- Sixteen battery cells in metal cans stand on a coated steel floor. This part keeps the cans insulated from it.
- Cells: two rows of eight, covering 261 x 295 mm, 27 kg in all. The pack's voltage is 51.2 V.
- Steel end plates stand on the same floor, 297 mm apart, beyond the 295 mm length. They must not be lifted.
- Insulating side boards stand outside the rows, their outer faces 269 mm apart. They need the same footing as the cells.
- The cells' feet belong 1 mm above the floor. The cells are 166 mm high, and hold-down bars lie over them, 168 mm above the floor. That leaves 1 mm for the 1.5 mm foam under the bars, which is squeezed to press the cells down.
- The vehicle shakes; the part must stay put while the pack is lowered onto it.
- Flame-retardant. 200 a year.

Coating alone is not enough under cells that shake, because one scratch would join a can to the floor. A separate sheet of flame-retardant polycarbonate takes the wear.

At 1 mm it is far thicker than the voltage asks. That thickness is for grit and edges, and it leaves the foam under the hold-down bars its 1 mm. The pressure is small: 27 kg on 261 x 295 mm is about 3 kPa. The foam under the two bars, 20 x 294 mm each, adds to it. Even if it pressed with 0.3 MPa, that would be 3.5 kN, or 46 kPa on the sheet, and polycarbonate bears over 50 MPa.

The outline is 269 x 296 mm. Across the rows it reaches the side boards' outer faces, so boards and cells stand level. Along the rows it covers the cells with 0.5 mm over at each end, and stops 0.5 mm short of each end plate.

The sheet is self-adhesive, so it lies still as the pack comes down. It is cut with a steel-rule die, because a laser chars the edges of polycarbonate, and has 2 mm corners that do not lift easily.

The model, in build123d:

```python
"""Liner."""

from build123d import *

CELL_W = 130
CELL_T = 36
CELLS_A_ROW = 8
INSULATION = 1
INSULATION_R = 2
CELL_PITCH, ROW_PITCH = CELL_T + INSULATION, CELL_W + INSULATION
PACK_L, PACK_Y = ROW_PITCH + CELL_W, (CELLS_A_ROW * CELL_PITCH + INSULATION) / 2
SIDE_T = 4
SIDE_L = 2 * PACK_Y - 1
GUARD_L = PACK_L + 2 * SIDE_T


def rounded_pad(length, width, r, z0, z1, mode=Mode.ADD):
    with BuildSketch(Plane.XY.offset(z0)) as pad:
        RectangleRounded(length, width, r)
    extrude(pad.sketch, amount=z1 - z0, mode=mode)


length = GUARD_L
width = SIDE_L
t = INSULATION

with BuildPart() as sheet:
    rounded_pad(length, width, INSULATION_R, 0, t)

result = sheet.part
```
